Our robot's tube rack lifts off. Its two rear legs drop into sockets on the chassis, and I'd like you to draw that socket.

Datum is the centre of the socket's mouth. The leg is a 50.8 mm square tube that reaches 132 mm down. It has a 13 mm cross hole along the robot's length, 63.5 mm below the mouth. The socket is welded to a pad on its inboard side; the pad's face is 31.75 mm from the axis, 45 mm wide, and spans 117 to 147 mm below the mouth. The body's wall stands 34 mm inboard of the axis.

The rack can push each leg fore or aft with 450 N, 553 mm above the mouth. It must not rattle on rough ground, and rain must not collect. 50 a year.

Thick receiver tube does most of this job as bought: 63.5 mm square with a 5.6 mm wall has a 52.3 mm bore, which gives the leg 1.5 mm of play. That is enough to slide in after the weld has pulled the tube a little. Its outside also meets the pad and clears the body's wall by 2 mm.

At the pad, the push makes 450 × 0.67 = 302 N m. That is only about 13 MPa in S235.

The play would rattle, so a second 13 mm hole goes through the outboard wall only, 16 mm below the mouth, for a clamping screw in a welded-on nut. Up there it steadies the leg with the longest hold above its foot. The cross hole at 63.5 mm takes an M12 bolt as a pin. It carries the leg, since nothing stands under the foot, and keeps it from lifting.

The tube is 150 mm long, 18 mm more than the leg needs, and open below so that water runs out. Saw, drill in a jig, weld, paint.

The model, in build123d:

```python
"""Rack socket."""

from build123d import *

FRAME = 63.5
WALL = 3
CORNER = 1.5  # outer corner radius of a tube, in walls
CLEAR = {3: 3.4, 4: 4.5, 5: 5.5, 6: 6.6, 8: 9, 10: 11, 12: 13, 16: 16.5}  # clearance holes
RECEIVER_LENGTH, RECEIVER_WALL, PIN_SETBACK = 150, 5.6, 63.5  # SAE J684 receiver for a 50.8 square shank; 1.5 of play for the pull of the welds
SOCKET_CLAMP = 16


def tube_section(width, height=None, wall=WALL):
    with BuildSketch() as section:
        RectangleRounded(width, height or width, CORNER * wall)
        RectangleRounded(width - 2 * wall, (height or width) - 2 * wall, (CORNER - 1) * wall, mode=Mode.SUBTRACT)
    return section.sketch


def holes(plane, diameter, spots=((0, 0),), depth=None):
    """Holes square to the plane: right through, or to a depth."""
    with Locations(*[plane.location * Pos(*spot) for spot in spots]):
        Hole(diameter / 2, depth)


with BuildPart() as socket:
    extrude(tube_section(FRAME, wall=RECEIVER_WALL), -RECEIVER_LENGTH)
    holes(Plane.XZ, CLEAR[12], [(0, -PIN_SETBACK)])
    holes(Plane.YZ.offset(FRAME / 2), CLEAR[12], [(0, -SOCKET_CLAMP)], RECEIVER_WALL + 1)

result = socket.part
```
